A 4.7 kg walking robot needs the left-hand side member of its thighs, ten a year, for dry indoor use. Measure from the hip axis: x to the rear, z up, depth from the thigh's mid-plane. The hip servo's disc, 28 mm across, has its face at depth 24, with eight M2.5 threads on a 22 mm circle and a centre boss 7.8 mm across and 1.5 high; it delivers up to 6 N·m. The knee servo, its axis at z -110, has M2.5 threads at depth 17, at (x, z) = (-17.3, -92), (-11, -64.7) and (11, -64.7). The shank's round end, radius 14, turns about the knee in the same plane as this member and folds 126° to the rear. A cross plate at x -26 has M2.5 screws at depth 16.5, z -57 and -92. A servo lead 2.5 mm thick starts in front of the knee servo at z -82 and depth 4, bends outward and then forward, and its outer side is at depth 13 where it passes x -26.

The member links a disc at depth 24 to a servo flange at depth 17 and turns a corner to meet the cross plate. One 2 mm sheet of 5052, laser-cut with a single bend of 2 mm inside radius, does this. Eight 2.7 mm holes and an 8 mm pilot hole fit the disc. At 6 N·m each screw carries 6 / 0.011 / 8 = 68 N.

Three 4.2 mm holes take clinched spacers that bridge the 7 mm to the knee servo. The one at x -17.3 lies close to the bend and is drilled after folding. The front flange runs from z -97 to -52 and has two holes for clinch nuts. A notch 9 mm wide and 2 deep in its edge lets the lead out.

Behind x -12 the sheet ends at z -69.7, so the shank can fold up behind it. Its lowest inner corner stays about 5 mm outside the shank's round end. Two windows lighten the upper part.

CAD program (FreeCAD, mm):

```python
"""Thigh side left."""

import math
import FreeCAD as App
import Part
from FreeCAD import Vector


class MX64:
    face, horn, circle, m = 24, 28, 22, 2.5
    side_y, side_x, end_x, end_y, plug_x = 17.3, (-4, 18, 40), 45.3, 11, 28


T = 2                                   # sheet of thighs, feet, torso and forks; inside bend radius = thickness
CLEAR = {2: 2.2, 2.5: 2.7, 3: 3.2}
CLINCH_HOLE, CLINCH_EDGE = 4.2, 5       # self-clinching nuts and standoffs, M2.5 and M3: hole, and its centre from an edge
CENTRE_HOLE = 8
THIGH = 110


class THIGH_SHEET:                      # sides and brace: thickness, inside bend radius, the brace's screws
    t, r, screw_y = T, T, 16.5


LEG_Y = MX64.face + THIGH_SHEET.t
THIGH_FRONT, THIGH_FLANGE = -26, (-97, -52)
FLANGE_Y = THIGH_SHEET.screw_y - CLINCH_EDGE            # inner edge of the thigh's flanges
THIGH_BRACE_Z = (THIGH_FLANGE[0] + CLINCH_EDGE, THIGH_FLANGE[1] - CLINCH_EDGE)
KNEE_HOLES = [(-MX64.side_y, MX64.side_x[1] - THIGH), (-MX64.end_y, MX64.end_x - THIGH), (MX64.end_y, MX64.end_x - THIGH)]
KNEE_WAY = (MX64.plug_x - THIGH, 9, 2)  # notch in the thigh's flange for the knee's front lead: z, width, depth


def outline(*corners):
    """A closed outline; a corner's third number is its radius."""
    points, marks, edges = [Vector(c[0], c[1], 0) for c in corners], [], []
    for k, (corner, p) in enumerate(zip(corners, points)):
        a, b = (points[k - 1] - p).normalize(), (points[(k + 1) % len(points)] - p).normalize()
        r, half = corner[2] if len(corner) > 2 else 0, a.getAngle(b) / 2
        marks.append([p + a * (r / math.tan(half)), p + (a + b).normalize() * (r / math.sin(half) - r), p + b * (r / math.tan(half))] if r else [p])
    for mark, after in zip(marks, marks[1:] + marks[:1]):
        if len(mark) == 3:
            edges.append(Part.Arc(*mark).toShape())
        if (after[0] - mark[-1]).Length > 1e-6:
            edges.append(Part.LineSegment(mark[-1], after[0]).toShape())
    return Part.Face(Part.Wire(edges))


def ring(diameter, count):
    angles = [math.radians(360 * k / count) for k in range(count)]
    return [(diameter / 2 * math.cos(a), diameter / 2 * math.sin(a)) for a in angles]


def holes(points, diameter):
    return [Part.makeCylinder(diameter / 2, T, Vector(x, y, 0)) for x, y in points]


def horn_holes(servo):
    """The Dynamixel horn's pattern: eight screws and the pilot."""
    return holes(ring(servo.circle, 8), CLEAR[servo.m]) + holes([(0, 0)], CENTRE_HOLE)


def brace_flange(sheet, front, span, levels):
    """The flange of a thigh or shank side, with the holes of its clinch nuts."""
    t, r, end = sheet.t, sheet.r, front + sheet.r + 2 * sheet.t
    section = outline((end, -LEG_Y), (front, -LEG_Y, r + t), (front, -FLANGE_Y),
                      (front + t, -FLANGE_Y), (front + t, -MX64.face, r), (end, -MX64.face))
    section.translate(Vector(0, 0, span[0]))
    flange = section.extrude(Vector(0, 0, span[1] - span[0]))
    return flange.cut([Part.makeCylinder(CLINCH_HOLE / 2, t, Vector(front, -sheet.screw_y, z), Vector(1, 0, 0)) for z in levels])


def make_thigh_side_left():
    r, edge = MX64.horn / 2, THIGH_FRONT + 2 * T
    step_x, step_z, (way_z, way_wide, way_deep) = KNEE_HOLES[0][0] + CLINCH_EDGE, KNEE_HOLES[1][1] - CLINCH_EDGE, KNEE_WAY
    up = Vector(0, 0, T)
    side = outline((-r, r, r), (-r, -14, 30), (edge, THIGH_FLANGE[1] + 2), (edge, THIGH_FLANGE[0]), (step_x, THIGH_FLANGE[0], 3), (step_x, step_z, 2),
                   (16.5, step_z, 3), (13, -34, 60), (r, 0), (r, r, r)).extrude(up)
    windows = [outline((-8, -18, 4), (6, -18, 4), (5, -34, 5), (-11, -34, 5)).extrude(up),
               outline((-13, -42, 4), (6.5, -42, 4), (8.5, -58, 3), (-15.5, -58, 3)).extrude(up)]
    side = side.cut(windows + horn_holes(MX64) + holes(KNEE_HOLES, CLINCH_HOLE))
    # stand the sheet up, its outer face at y = -LEG_Y
    upright = App.Placement(Vector(0, -MX64.face, 0), App.Rotation(Vector(1, 0, 0), 90))
    side = side.transformed(upright.toMatrix())

    side = side.fuse(brace_flange(THIGH_SHEET, THIGH_FRONT, THIGH_FLANGE, THIGH_BRACE_Z))

    way_y = FLANGE_Y + way_deep
    way = Part.makeBox(T, way_y, way_wide, Vector(THIGH_FRONT, -way_y, way_z - way_wide / 2))
    way = way.makeFillet(1.5, [e for e in way.Edges if abs(e.Length - T) < 1e-6])
    return side.cut(way).removeSplitter()


result = make_thigh_side_left()
Part.show(result)
```
